This adjuster loads the spring that sets a pilot valve's opening pressure. Measured from the outer face of the sleeve it screws into (1/2-32 thread 13.9 mm deep, then an 11.9 mm bore to a floor at 15.2 mm), the spring, 7 mm across, must bear 7.9 mm outside the face and reach 22.1 mm inside it. A 3.2 mm stem passes right through and is guided here; its tip, 41 mm further in, has 0.75 mm of room to each side. A hand lever stands on the outer end, 12.2 mm above the face, with up to 26 N, and pushes the stem sideways. The part moves 1.8 mm out and must bottom after 2.6 mm in, a 3.2 mm locknut sits on the sleeve, and 10 mm² of air must escape above that nut. Yearly need: 30,000.

C360 hexagon bar, 9/16 inch, gives thread and head in one turning. An 8 mm pocket, 20.5 mm deep, holds the spring and leaves the 4.3 mm head as its seat and as the stem's guide.

The guide hole is 3.4 mm. Its 0.2 mm of play over 4.3 mm would let the stem's tip swing 1.9 mm, so the tip meets its 0.75 mm limit first and the stem cannot cock in the guide.

Air leaves through four 1.8 mm holes, 10.2 mm² in all. They are drilled in the thread relief under the head, which stays above the locknut. At 11.4 mm across, that relief keeps 1.7 mm of wall.

The first 3.5 mm is a plain 11.4 mm nose. It enters the sleeve's untapped bore and bottoms on its floor, so the thread never jams in the end of the tap's cut.

The part in FreeCAD (millimetres):

```python
"""Pressure screw. z = 0 is the nose's end, 12.6 mm inside the sleeve's outer face as set; z runs outward."""

from math import cos, radians, sin, tan

import FreeCAD as App
import Part
from FreeCAD import Vector

SET_THREAD = 12.7
EDGE = 0.3
START = 0.7
HEX_CORNERS, HEX_CHAMFER = 1.13, 20  # across the skimmed corners, as a multiple of the flats; angle
NECK_L = 2
SET_L = 24.8
SET_HEX = 14.29
SET_HEAD = 4.3
SET_NECK = 11.4
SET_POCKET, SET_NOSE = 8, 3.5  # the plain nose keeps the thread out of the tap's lead
STEM_HOLE, BLEED_D = 3.4, 1.8  # the stem's guide, so free that the hand lever cannot cock the stem in it; the holes in the neck that let the air out
BLEEDS, BLEED_START, BLEED_STEP = 4, -90, 60  # round one half of the neck
SET_POCKET_DEPTH = SET_L - SET_HEAD
BLEED_Z = SET_POCKET_DEPTH - NECK_L / 2

AXIS = Vector(0, 0, 1)


def section(*points):
    """Half the section of a round feature: (diameter, place along the axis), closed on the axis."""
    ends = [(0, points[-1][1]), (0, points[0][1])]
    corners = [Vector(d / 2, 0, z) for d, z in (*points, *ends)]
    return Part.Face(Part.makePolygon([*corners, corners[0]]))


def hex_outline(flats, z0, z1, skimmed=HEX_CORNERS):
    """A hexagon's turned outline: corners skimmed, and chamfered on both faces."""
    corners = flats * skimmed
    drop = (corners - flats + EDGE) / 2 * tan(radians(HEX_CHAMFER))
    return [(flats - EDGE, z0), (corners, z0 + drop), (corners, z1 - drop), (flats - EDGE, z1)]


def hexagon(flats, z0, z1, skimmed=HEX_CORNERS):
    outline = section(*hex_outline(flats, z0, z1, skimmed)).revolve(Vector(), AXIS, 360)
    radius = flats / cos(radians(30)) / 2
    corners = [Vector(radius * cos(radians(a)), radius * sin(radians(a)), z0) for a in range(0, 360, 60)]
    prism = Part.Face(Part.makePolygon([*corners, corners[0]])).extrude(Vector(0, 0, z1 - z0))
    return prism.common(outline).removeSplitter()


head = SET_L - SET_HEAD
shank = section(
    (SET_NECK - 2 * EDGE, 0), (SET_NECK, EDGE), (SET_NECK, SET_NOSE), (SET_THREAD, SET_NOSE + START),
    (SET_THREAD, head - NECK_L), (SET_NECK, head - NECK_L), (SET_NECK, head),
).revolve(Vector(), AXIS, 360)
pocket = section(
    (SET_POCKET, 0), (SET_POCKET, SET_POCKET_DEPTH), (STEM_HOLE, SET_POCKET_DEPTH), (STEM_HOLE, SET_L),
).revolve(Vector(), AXIS, 360)
screw = hexagon(SET_HEX, head, SET_L).fuse(shank).cut(pocket)

bleed = Part.makeCylinder(BLEED_D / 2, SET_NECK, Vector(0, 0, BLEED_Z), Vector(1, 0, 0))
for i in range(BLEEDS):
    screw = screw.cut(bleed.rotated(Vector(), AXIS, BLEED_START + i * BLEED_STEP))

result = screw
Part.show(result)
```
